Dirt from a robot vacuum's dock has to get from the base channel up to the dust bag. This is the upright pipe for it. The dock sells 50,000 a year and cost is tight.

Measured upward from the room's floor:
- At the bottom the pipe stands in a socket from 32 to 42 mm, with a bore of 36.3 mm at its mouth and 36.1 mm at its floor. The channel's hole below it is about 31.5 mm wide.
- It passes 37 mm holes in two floors between 168 and 174 mm.
- At the top, a socket of 41.4 mm bore has its ceiling at 246 mm, with a 34 mm hole through it for the dirt. A soft foam ring is stuck there, 41 mm outside, 31 mm inside and 4 mm thick. It seals when squeezed by about 30 %.

The top has to lift off for service; the bottom may be fixed for good. Air and grit rush through, with up to 18 kPa of suction inside.

A straight pipe of constant section is a stock item. Moulding one this long would need a core with draft: at 0.6 degrees the bore would change by 2 × 211 × 0.0105 = 4.4 mm from end to end. So I saw it from PVC tube, which costs no tool, has a smooth bore and can be glued into the bottom socket.

The outside is 36 mm, for the lower socket and the holes in the floors. The wall is 2 mm, so the 32 mm bore meets the channel's hole almost flush, and the end lands fully on the foam ring. The 34 mm hole in the ceiling leaves firm backing behind only the outer 1 mm of that end, so this band makes the seal. The pipe must be glued in upright: the holes in the floors would let its top lean by 0.5 × 211 / 142 = 0.7 mm, which leaves only 0.3 mm of the band on one side. Suction of 18 kPa gives only 0.018 × 17 / 2 = 0.15 MPa in the wall.

The length follows from the seal. The foam should be squeezed from 4 to 2.8 mm, so the pipe ends at 243.2 mm and is 211.2 mm long. Its top stays free and lifts out of the socket.

CAD program (build123d, mm):

```python
"""Riser. z = 0 is its lower end, 32 mm above the room's floor."""

import math
from build123d import *

ADD = Mode.ADD
CUT = Mode.SUBTRACT
DRAFT = 0.6
FOAM = 4
FOAM_SQUEEZE = 1.2
CHANNEL_TOP = 32
RISER_D = 36
RISER_WALL = 2
ELBOW_Z = (236, 290)


def discs(d, *points, bore=0):
    with BuildSketch() as sketch:
        with Locations(*(points or [(0, 0)])):
            Circle(d / 2)
            if bore:
                Circle(bore / 2, mode=CUT)
    return sketch.sketch


def prism(sketch, start, end, draft=DRAFT, along="Z"):
    """The sketch, true at start, drawn to end and narrowing by the draft. Along X it is drawn in (y, z), along Y in (x, z)."""
    plane, sign = {"Z": (Plane.XY, 1), "X": (Plane.YZ, 1), "Y": (Plane.XZ, -1)}[along]
    plane = plane.offset(sign * start)
    way = plane.z_dir * math.copysign(1, sign * (end - start))
    solids = []
    for face in sketch.faces():
        solid = extrude(plane * face, abs(end - start), dir=way, mode=Mode.PRIVATE).solid()
        if draft:
            solid = solid.draft([f for f in solid.faces() if abs(f.normal_at().dot(way)) < 0.5], Plane(plane.origin, z_dir=way), draft)
        solids.append(solid)
    return solids[0] if len(solids) == 1 else Part(solids)


def pad(sketch, start, end, draft=DRAFT, along="Z", mode=ADD):
    add(prism(sketch, start, end, draft, along), mode=mode)


def block(sketch, start, end, along="Z"):
    pad(sketch, start, end, 0, along)


SOCKET_DEEP = 10
RISER_LONG = ELBOW_Z[0] + SOCKET_DEEP - FOAM + FOAM_SQUEEZE - CHANNEL_TOP

with BuildPart() as riser:
    block(discs(RISER_D, bore=RISER_D - 2 * RISER_WALL), 0, RISER_LONG)

result = riser.part
```
